3,000 a year: the tread of a small roller on the rim of an omni wheel. It grips floor or carpet when the wheel drives and rolls freely when the wheel slides sideways.

The wheel's rolling circle is 60 mm in diameter. The roller's axis is tangent to it, 23.5 mm from the axle. There are ten rollers in two staggered rows, so each must cover 36° of the rim.

The tread sits on a brass sleeve 5 mm in diameter and 19.9 mm long, with two grooves 2 mm wide and 0.4 mm deep, 4.5 mm to either side of its middle. The sleeve's ends take the thrust, so they must stay clear. The pocket round the roller is 20.2 mm long, with its floor 7.3 mm from the roller's axis at the middle and 5.5 mm at the ends. One roller may carry 140 N.

For the wheel to roll round, the tread's outline must lie on the 60 mm circle. That makes it a barrel, 13 mm in diameter at the middle and about 10 mm at the ends. A length of 19 mm spans 2 x asin(9.5 / 30) = 36.9°, just over the 36° asked. The ends are rounded by 1 mm, which sets the outline back 0.13 mm from the circle where two rollers meet. On a flat floor the rounding itself then carries the wheel, and the axle sinks by less than 0.01 mm. 0.45 mm of sleeve stands free at each end for the thrust.

I use natural rubber at 80 Shore A, hard enough to keep its shape under a narrow contact and still grip. It is 4 mm thick at the middle.

The rubber is pressed and cured directly on the sleeve. It bonds there and fills both grooves, so it can't creep along the brass. The barrel is widest at its middle, so the mould parts there and each half draws off along the axis. At 3,000 a year the mould pays.

CAD program (CadQuery, mm):

```python
"""Roller. Rubber, 80 Shore A, moulded and bonded on the sleeve."""

import math
import cadquery as cq

WHEEL_D = 60
ROLLER_D, ROLLER_L, ROLLER_EDGE = 13, 19, 1
ROLLER_R = (WHEEL_D - ROLLER_D) / 2  # axle to pin
SLEEVE_D, SLEEVE_L = 5, 19.9  # its ends stand out of the rubber and take the thrust
SLEEVE_GROOVE_D, SLEEVE_GROOVE_W, SLEEVE_GROOVE_PITCH = 4.2, 2, 9  # two grooves key the rubber


def barrel_radius(along):
    """A roller's radius at this distance from its middle: its outline lies on the wheel's circle."""
    return math.sqrt((WHEEL_D / 2) ** 2 - along**2) - ROLLER_R


def make_roller_sleeve():
    grooves = (
        cq.Workplane("XZ")
        .pushPoints([(SLEEVE_D / 2, -SLEEVE_GROOVE_PITCH / 2), (SLEEVE_D / 2, SLEEVE_GROOVE_PITCH / 2)])
        .rect(SLEEVE_D - SLEEVE_GROOVE_D, SLEEVE_GROOVE_W)
        .revolve(360, (0, 0, 0), (0, 1, 0))
    )
    return cq.Workplane("XY").cylinder(SLEEVE_L, SLEEVE_D / 2).cut(grooves)


def roller_barrel():
    half = ROLLER_L / 2
    section = (
        cq.Sketch()
        .arc((barrel_radius(half), -half), (ROLLER_D / 2, 0), (barrel_radius(half), half))
        .segment((barrel_radius(half), half), (0, half))
        .segment((0, half), (0, -half))
        .segment((0, -half), (barrel_radius(half), -half))
        .assemble()
        .vertices(">X")
        .fillet(ROLLER_EDGE)
        .reset()
    )
    return cq.Workplane("XZ").placeSketch(section).revolve(360, (0, 0, 0), (0, 1, 0))


result = roller_barrel().cut(make_roller_sleeve())
```
